We need the rear cover of a humanoid robot's left thigh, 20 a year. Datum is the hip roll axis: x to the robot's left, y back, z up.

The thigh bone's rear face is at y 15, with M3 threads at x 0, z −160 and −235. The front cover ends at y 4. Its outline there runs from x −58 to 54 at z −260, −70 to 66 at z −100 and −67 to 63 at z 0. It has four 2.3 mm pilot holes, 8 deep, at x −52 and 50, z −165 and −222.

A drive 76 mm across stands on the z axis from z −104 to −45 and must lose heat. The robot's midline is at x −88. The hip's roll drive, also 76 mm across, lies along the datum axis from y −31 to 28. Its yoke comes down from above on the midline side and passes behind it, to y 38. The yoke carries a band 126 mm across, 24 wide and 4 thick, centred at x −23, z 64 and rising outward at 50° when the thigh hangs straight. Under them the thigh rolls 20° in and 30° out, and turns 15° in and 30° out. To clear the calf when the knee folds, stay above z −268. The cover carries no limb load, only knocks and handling, indoors. It must come off from behind.

The cover has a doubly curved outside and bosses inside, and only 20 are needed a year. Laser-sintered PA12 gives both without a mould. The wall is 2.5 mm.

The lower edge stops at z −260, 8 mm inside the limit set by the folding calf. The upper edge slopes from z −39 on the midline side to z 84 on the outer side, to make way for the hip's yoke and band. It clears them while the thigh only rolls or only turns, but not when it does both to the full. With the thigh turned 30° out and rolled 30° out, the edge at x 20, y 54, z 51 comes to x −34, y 56, z 39. That is 62 mm from the band's axis and 8 mm below its middle, so the cover strikes the band. The whole edge must come down 20 mm, to z −59 and z 64, which leaves about 3 mm; the front cover's edge must come down with it, so that the two still meet. Two feet, 24 × 10 mm, reach in to the bone at y 15; their width keeps the cover from rocking on screws that stand in one line. Four 9 mm bosses meet the front cover. All six screw holes have a 3 mm floor and a 6.4 mm well from behind, so a driver reaches every head.

Honeycomb openings on the outer side, 9 mm across with 1.8 mm ribs, let out the drive's heat. They run across the parting line, so this half holds part of the field. The three level grooves are 0.8 mm deep and leave 1.7 mm of wall.

CAD program (CadQuery, mm):

```python
"""Left thigh back."""

import math
import cadquery as cq

WALL = 2.5
SEAM_WIDTH, SEAM_DEPTH = 1.2, 0.8
SPLIT = 4  # half shells part this far behind the limb's axis
POST = 9  # screw bosses
THIGH_ROWS = [(-260, -58, 54, -57, 57, 2.2), (-238, -63, 59, -63, 63, 2.2), (-176, -68, 64, -69, 69, 2.2), (-100, -70, 66, -71, 71, 2.2), (-45, -70, 66, -68, 68, 2.2),
              (0, -67, 63, -63, 63, 2.2), (46, -62, 59, -57, 57, 2.2), (90, -56, 54, -50, 50, 2.2)]
THIGH_SEAMS = (-76, -115, -238)
THIGH_BOSSES = [(x, z) for x in (-52, 50) for z in (-165, -222)]
THIGH_POSTS = [(0, -160), (0, -235)]
BONE_DEPTH = 30
CELL, CELL_PITCH = 9, 10.8  # honeycomb vents
THIGH_VENT = [(-0.5, 0.5), *[(-1, 1), (-1.5, 1.5)] * 6, (-1, 1), (-0.5, 0.5)]


def polar(radius, angle):
    return radius * math.cos(math.radians(angle)), radius * math.sin(math.radians(angle))


def section(z, x0, x1, y0, y1, n):
    """A skin's outline at one height."""
    x, y, edges = (x0 + x1) / 2, (y0 + y1) / 2, []
    for half, depth in (((x1 - x0) / 2, y1 - y), ((x0 - x1) / 2, y0 - y)):
        spots = []
        for c, s in [polar(1, 15 * k) for k in range(13)]:
            r = (abs(c) ** n + abs(s) ** n) ** (1 / n)
            spots.append(cq.Vector(x + half * c / r, y + depth * s / r, z))
        pull = depth * math.pi / 12
        edges.append(cq.Edge.makeSpline(spots, tangents=[cq.Vector(0, pull, 0), cq.Vector(0, -pull, 0)], parameters=list(range(13)), scale=False))
    return cq.Wire.assembleEdges(edges)


def evened(rows, count):
    """Rows at even steps on curves that pass through the given ones without overshoot."""
    steps = [math.hypot(b[0] - a[0], max(abs(v - u) for u, v in zip(a[1:5], b[1:5]))) for a, b in zip(rows, rows[1:])]
    rates = [[(v - u) / h for u, v in zip(a, b)] for a, b, h in zip(rows, rows[1:], steps)]
    slopes = [rates[0], *([2 * p * q / (p + q) if p * q > 0 else 0 for p, q in zip(a, b)] for a, b in zip(rates, rates[1:])), rates[-1]]
    even = []
    for i in range(count):
        s, k = i * sum(steps) / (count - 1), 0
        while k < len(steps) - 1 and s > steps[k]:
            s, k = s - steps[k], k + 1
        t, h = s / steps[k], steps[k]
        even.append([(1 + 2 * t) * (1 - t) ** 2 * a + t * (1 - t) ** 2 * h * p + t * t * (3 - 2 * t) * b + t * t * (t - 1) * h * q for a, b, p, q in zip(rows[k], rows[k + 1], slopes[k], slopes[k + 1])])
    return even


def skin(rows, inset=0.0):
    """A loft through rows, inset under their surface. Inset by WALL or more, it runs past its ends."""
    rows, sections = evened(rows, 2 * len(rows)), []
    for k, row in enumerate(rows):
        below, above = rows[max(k - 1, 0)], rows[min(k + 1, len(rows) - 1)]
        flare = [(above[i] - below[i]) / (above[0] - below[0]) * (-1) ** i for i in range(1, 5)]
        rise = inset * math.sin(math.atan(sum(flare) / 4))
        if k in (0, len(rows) - 1):
            rise = (1 if k else -1) * (inset >= WALL)
        sides = [row[i] + (-1) ** i * (s * rise - inset * math.hypot(1, s)) for i, s in enumerate(flare, 1)]
        sections.append(section(row[0] + rise, *sides, row[5]))
    return cq.Workplane(obj=cq.Solid.makeLoft(sections))


def honeycomb(rows, y, top, start, end):
    centres = [(row * CELL_PITCH * math.sqrt(3) / 2, (first + k) * CELL_PITCH) for row, (first, last) in enumerate(rows) for k in range(round(last - first) + 1)]
    side = cq.Plane(origin=(start, y, top), xDir=(0, 0, -1), normal=(1, 0, 0))
    return cq.Workplane(side).pushPoints(centres).polygon(6, 2 * CELL / math.sqrt(3)).extrude(end - start)


def screw_wells(spots, face):
    """Holes from behind that leave a floor of 3 on the face."""
    heads = cq.Workplane("XZ", origin=(0, face + 3, 0)).pushPoints(spots).circle(6.4 / 2).extrude(-127)
    return cq.Workplane("XZ", origin=(0, face - 1, 0)).pushPoints(spots).circle(3.4 / 2).extrude(-5).union(heads)


def thigh_shell():
    seams = cq.Workplane("XY").pushPoints([(0, 0, z) for z in THIGH_SEAMS]).box(320, 320, SEAM_WIDTH)
    opening = (
        cq.Workplane("XZ", origin=(0, -100, 0))
        .polyline([(-90, -39), (-66, -39), (52, 84), (90, 84), (90, 120), (-90, 120)])
        .close()
        .extrude(-200)
        .edges(cq.selectors.NearestToPointSelector((-66, 0, -39)))
        .fillet(10)
        .edges(cq.selectors.NearestToPointSelector((52, 0, 84)))
        .fillet(6)
    )
    return (
        skin(THIGH_ROWS)
        .cut(seams, clean=False)
        .union(skin(THIGH_ROWS, SEAM_DEPTH), clean=False)
        .cut(skin(THIGH_ROWS, WALL), clean=False)
        .cut(opening, clean=False)
        .cut(honeycomb(THIGH_VENT, SPLIT + 2, -4, 30, 90), clean=False)
    )


def make_left_thigh_back():
    back = cq.Workplane("XY", origin=(0, SPLIT, -400)).box(400, 196, 600, centered=(True, False, False))
    bosses = cq.Workplane("XZ", origin=(0, SPLIT, 0)).pushPoints(THIGH_BOSSES).circle(POST / 2).extrude(SPLIT - 90)
    posts = (
        cq.Workplane("XZ", origin=(0, BONE_DEPTH / 2, 0))
        .pushPoints(THIGH_POSTS)
        .rect(24, 10)
        .extrude(BONE_DEPTH / 2 - 90)
        .edges("|Y")
        .fillet(4)
    )
    return (
        thigh_shell()
        .intersect(back, clean=False)
        .union(bosses.union(posts).intersect(skin(THIGH_ROWS, WALL / 2)), clean=False)
        .cut(screw_wells(THIGH_BOSSES, SPLIT), clean=False)
        .cut(screw_wells(THIGH_POSTS, BONE_DEPTH / 2), clean=False)
    )


result = make_left_thigh_back()
```
